This wheel drives a rubber track on a slope mower, one per side, 800 a year.

Track: 60 mm pitch, cords 10 mm outside its running face, pockets 34 mm long and 22 wide on the middle line. Two rows of guide horns stand 28 mm apart and reach 24 mm in from the running face.

Gearmotor: 94 rpm, 75 N m rated and 150 peak. The track should run at 3.5 km/h or more. Measured from the track's middle, the 25 mm shaft has its shoulder 48 mm inboard and its end 5 mm outboard, with an M10 thread in the end. Its key is 8 mm wide and 50 long, and stands 3 mm proud.

Stones and mud get carried in with the track, and shock loads are normal.

Speed sets the tooth count: 11 teeth × 60 mm × 94 rpm gives 3.7 km/h, while ten would give 3.4. The pitch radius is then 105 mm and the root, on which the track lies, 95 mm.

I choose ductile iron, sand cast: it takes shocks that would crack grey iron, and one casting makes teeth, spokes and long hub together. The mould parts at the middle of the teeth, with 2 degrees of draft each way.

The teeth are 20 mm wide for the 22 mm pockets. Even if one takes the whole peak pull, 1.43 kN, its root sees only about 10 MPa; the rest is for wear. Four ribbed spokes leave windows through which mud can fall.

The horns reach in to a radius of 71 mm, so the 56 mm hub can be wide beneath them. It runs 48 mm inboard to the shoulder, and the whole key bears: 6,000 N / (42 × 3 mm) = 48 MPa at rated torque. A 36 mm recess, its floor 1 mm beyond the shaft's end, takes a washer that clamps the hub.

The model, in CadQuery:

```python
"""Sprocket."""

import math
import cadquery as cq

TRACK_PITCH = 60
CORD = 10
SPROCKET_TEETH = 11
SPROCKET_PITCH_R = SPROCKET_TEETH * TRACK_PITCH / math.tau
SPROCKET_ROOT, SPROCKET_TIP, SPROCKET_W, SPROCKET_RIM = SPROCKET_PITCH_R - CORD, 107, 20, 80
SPOKE_W, SPOKE_T = 28, 12
SPROCKET_HUB_D, SPROCKET_NOSE, RECESS_D, RECESS_FLOOR = 56, 12, 36, 6
SPROCKET_HUB_L = 48
SHAFT_D = 25
KEY_W = 8
KEYWAY = 3.3


def tan(degrees):
    return math.tan(math.radians(degrees))


def turned(points):
    """The body of revolution about z of a profile of (radius, z), or (radius, z, fillet)."""
    outline = [point[:2] for point in points]
    section = cq.Sketch().polygon([*outline, outline[0]])
    for r, z, blend in [point for point in points if len(point) == 3]:
        section = section.vertices(cq.selectors.NearestToPointSelector((r, z, 0))).fillet(blend).reset()
    return cq.Workplane("XZ").placeSketch(section).revolve(360, (0, 0, 0), (0, 1, 0))


def flipped(profile):
    """The other half of a profile that is symmetric about z = 0."""
    return [(r, -z, *blend) for r, z, *blend in profile[::-1]]


def keyway(bore, width, depth, length):
    return cq.Workplane("XY").box(bore / 2 + depth, width, length, centered=(False, True, True))


CAST_DRAFT = 2


def sprocket_casting(stock=0):
    """Parted at z = 0, the middle of the teeth. stock lies on the hub's faces."""
    hub, nose, tail = SPROCKET_HUB_D / 2, SPROCKET_NOSE + stock, SPROCKET_HUB_L + stock
    tooth = [(SPROCKET_ROOT - 4, -13), (SPROCKET_TIP, -6), (SPROCKET_TIP, 6), (SPROCKET_ROOT - 4, 13)]
    teeth = (
        cq.Sketch()
        .circle(SPROCKET_ROOT)
        .parray(0, 0, 360, SPROCKET_TEETH)
        .polygon([*tooth, tooth[0]])
        .reset()
        .clean()
        .vertices()
        .fillet(4)
        .reset()
    )
    dish = turned([(0, SPOKE_T / 2), (SPROCKET_RIM, SPOKE_T / 2, 3), (SPROCKET_RIM + 3, SPROCKET_W / 2), (0, SPROCKET_W / 2)])
    openings = (
        cq.Sketch()
        .circle(SPROCKET_RIM - 5)
        .circle(hub + 7, mode="s")
        .rect(2 * SPROCKET_RIM, SPOKE_W, mode="s")
        .rect(SPOKE_W, 2 * SPROCKET_RIM, mode="s")
        .vertices()
        .fillet(8)
        .reset()
    )
    # the windows narrow towards the parting plane
    windows = (
        cq.Workplane("XY", origin=(0, 0, -SPOKE_T / 2))
        .placeSketch(openings)
        .extrude(SPOKE_T / 2, taper=CAST_DRAFT)
        .mirror("XY")
    )
    # a rib along each spoke
    ribs = (
        cq.Workplane("XY", origin=(0, 0, SPOKE_T / 2))
        .polarArray((hub + SPROCKET_RIM) / 2, 0, 360, 4)
        .rect(SPROCKET_RIM - hub + 8, 12)
        .extrude(2.5, taper=30)
    )
    root = [(hub + 5, SPOKE_T / 2), (hub, SPOKE_T / 2, 2.5)]
    boss = turned([
        (0, -tail),
        (hub - (tail - SPOKE_T / 2) * tan(CAST_DRAFT), -tail),
        *flipped(root),
        *root,
        (hub - (nose - SPOKE_T / 2) * tan(CAST_DRAFT), nose),
        (0, nose),
    ])
    return (
        cq.Workplane("XY")
        .placeSketch(teeth)
        .extrude(SPROCKET_W / 2, taper=CAST_DRAFT)
        .cut(dish)
        .cut(windows)
        .union(ribs)
        .mirror("XY", union=True)
        .union(boss)
    )


recess = cq.Workplane("XY", origin=(0, 0, RECESS_FLOOR)).circle(RECESS_D / 2).extrude(SPROCKET_NOSE)
bore = cq.Workplane("XY").cylinder(2 * SPROCKET_HUB_L, SHAFT_D / 2)

result = (
    sprocket_casting()
    .cut(recess)
    .cut(bore)
    .cut(keyway(SHAFT_D, KEY_W, KEYWAY, 2 * SPROCKET_HUB_L))
)
```
